A cable tray runs beside a gantry's linear module, and three of these spacers hold its 40 mm high upright leg 27.5 mm away from the module's flank. Each is held by a single M6 screw, which comes through the middle of the leg and ends in a T-nut in the module's side groove, on the same line. Tray, chain and connector together weigh less than 3 kg, with their weight about 50 mm outside the leg, and the total need is 450 a year.

One screw has to hold the tray level, so the spacer needs broad end faces more than strength. I saw it from 40 x 40 mm slotted profile in 6063-T6, which matches the leg's height and already has a 6.8 mm hole along its middle for the M6 screw. Nothing has to be drilled.

The load is small: 30 N at 77.5 mm from the module is 2.3 N m, or about 0.8 N m for each of three spacers. Over the 20 mm from screw to edge that is some 40 N, far below the screw's clamping force, so the faces stay closed.

The length is the 27.5 mm gap itself. The profile's slots are not needed for this job and simply come with the stock. A plain round tube would do too, but it would give the leg a smaller footing.

CAD program (build123d, mm):

```python
"""Stand-off."""

from build123d import *

GROOVE_8 = [(4, 0), (4, 4.3), (10, 4.3), (10, 6.8), (4.6, 12.2)]  # half width and depth of a size 8 T-slot
SPACER_H = 40
SPACER_CORNER = 4
CORE_D, CORNER_VOID, MIDDLE_VOID = 6.8, 4.5, (18, 16)
STANDOFF_L = 27.5
SIDES = (-1, 1)


def outline(points, plane=Plane.XY):
    with BuildSketch(plane, mode=Mode.PRIVATE) as sketch:
        add(Face(Wire.make_polygon(points if area_of(points) > 0 else points[::-1])))
    return sketch.sketch


def area_of(points):
    return sum(a[0] * b[1] - b[0] * a[1] for a, b in zip(points, points[1:] + points[:1])) / 2


def both_halves(half):
    return half + [(-x, y) for x, y in reversed(half) if x]


def t_slot(shape, mouth, angle):
    """Cuts a T-slot into the sketch; at angle 0 it opens toward +y."""
    with Locations(Location(mouth, angle)):
        add(outline(both_halves([(w, -d) for w, d in shape])), mode=Mode.SUBTRACT)


def slotted_section(width):
    """40 grid profile with size 8 slots."""
    cores = [(k + 0.5) * SPACER_H - width / 2 for k in range(width // SPACER_H)]
    with BuildSketch(mode=Mode.PRIVATE) as section:
        RectangleRounded(width, SPACER_H, SPACER_CORNER)
        for side in SIDES:
            t_slot(GROOVE_8, (side * width / 2, 0), -side * 90)
            for x in cores:
                t_slot(GROOVE_8, (x, side * SPACER_H / 2), 90 - side * 90)
        with Locations(*[(x, 0) for x in cores]):
            Circle(CORE_D / 2, mode=Mode.SUBTRACT)
        with GridLocations(width - 10, SPACER_H - 10, 2, 2):
            RectangleRounded(CORNER_VOID, CORNER_VOID, 1, mode=Mode.SUBTRACT)
        if len(cores) > 1:
            RectangleRounded(*MIDDLE_VOID, 3, mode=Mode.SUBTRACT)
            RectangleRounded(MIDDLE_VOID[0] - 6, SPACER_H - 8, 2, mode=Mode.SUBTRACT)
    return section.sketch


with BuildPart() as part:
    extrude(Plane.YZ * slotted_section(SPACER_H), STANDOFF_L)

result = part.part
```
